One motor shuts both fingers and thumb of an electric hand. This part passes the motion from the fingers' crank to the thumb.
- It turns on two hardened pins, 4.97 mm across and 50.9 mm apart.
- Between the neighbouring digits there is 4 mm of width, shared with a spring of 0.8 mm wire that lies flat beside this part.
- It pushes the thumb with up to 4 kN, reached near full opening if the thumb alone makes the drive's clutch slip.
- Seen from the thumb's pin, with x toward the fingers' pin, two fixed rounds of 6 mm come close. In a full pinch, a post is centred at (15.7, −5.5). At full opening, an axle is centred at (39.1, +5.6).
- Slack in the pins is felt at the fingertips.
- Grease and dust inside a silicone skin; 2,000 a year.

The part works mainly as a strut in a thin gap. It is laser-cut from 42CrMo4, hardened, and 2.66 mm thick, which leaves the spring its room. With a shank 4.8 mm wide, it buckles at π² × 206,000 × 7.5 / 50.9² = 5.9 kN, nearly half as much again as the load.

The post comes close below at one end and the axle above at the other. The shank therefore lies askew, 0.5 mm up near the thumb's pin and 0.5 mm down near the fingers'. It clears both by about 0.4 mm or more, where a straight shank of that width would have under 0.2 mm.

Turned over, the link goes on its pins just as well, but then it runs into post and axle by about 0.2 mm each, and the thumb stops short of a full pinch. Nothing in its outline shows its right side at a glance, so a dot 1 mm across and 0.1 mm deep marks the face toward the spring, at z = 0 in the program. The same laser engraves it with that face up. It lies 15 mm from the thumb's pin, where the spring's wire leaves it in sight.

The eyes are 8.6 mm across. Their 5 mm holes are reamed in a jig and ground after hardening, so the pins run with 0.03 mm of play.

CAD program (OpenSCAD, mm):

```openscad
// Link.

$fn = 96;

FINGER_PIVOT = [63, 14];
FINGER_CRANK = 13;
FINGER_CRANK_ANGLE = -25;
THUMB_PIVOT = [41, -26];
THUMB_CRANK = 10;
THUMB_CRANK_ANGLE = 145;
PIN_JOURNAL = 5;
LINK_THICK = 2.66;
LINK_EYE = 4.3;
LINK_WIDTH = 4.8;
LINK_SKEW = 0.5;
MARK_X = 15;  // a dot on the face toward the spring, clear of its wire
MARK_D = 1;
MARK_DEPTH = 0.1;
eps = 0.01;

function reach(start, length, angle) =
    [start[0] + length * cos(angle), start[1] + length * sin(angle)];

function heading(start, end) = atan2(end[1] - start[1], end[0] - start[0]);

function turn(angle) = angle - 360 * floor(angle / 360);

// Direction from the centres to the tangent points of the line from circle a to circle b.
function side(a, b) =
    heading(a, b) + 90 + asin((b[2] - a[2]) / norm([b[0] - a[0], b[1] - a[1]]));

// A band laid clockwise round circles [x, y, radius]; it passes a negative radius on its other side.
module outline(circles) {
    n = len(circles);
    polygon([
        for (i = [0 : n - 1])
            let (
                c = circles[i],
                before = side(circles[(i + n - 1) % n], c),
                after = side(c, circles[(i + 1) % n]),
                swing = c[2] > 0 ? turn(before - after) : -turn(after - before),
                steps = ceil($fn * abs(swing) / 360)
            )
            for (k = [0 : steps])
                reach(c, c[2], before - swing * k / steps)
    ]);
}

FINGER_PIN = reach(FINGER_PIVOT, FINGER_CRANK, FINGER_CRANK_ANGLE);
THUMB_PIN = reach(THUMB_PIVOT, THUMB_CRANK, THUMB_CRANK_ANGLE);
LINK_LENGTH = norm(FINGER_PIN - THUMB_PIN);
LINK_OUTLINE = [
    [0, 0, LINK_EYE],
    [9, LINK_WIDTH / 2 + LINK_SKEW + 10, -10],
    [LINK_LENGTH - 7, LINK_WIDTH / 2 - LINK_SKEW + 5, -5],
    [LINK_LENGTH, 0, LINK_EYE],
    [LINK_LENGTH - 7, -LINK_WIDTH / 2 - LINK_SKEW - 5, -5],
    [9, LINK_SKEW - LINK_WIDTH / 2 - 10, -10]
];

module link() {
    difference() {
        linear_extrude(LINK_THICK)
            outline(LINK_OUTLINE);
        for (x = [0, LINK_LENGTH])
            translate([x, 0, -eps])
                cylinder(d = PIN_JOURNAL, h = LINK_THICK + 2 * eps);
        // engraved in the face at z = 0
        translate([MARK_X, 0, 0])
            cylinder(d = MARK_D, h = 2 * MARK_DEPTH, center = true);
    }
}

link();
```
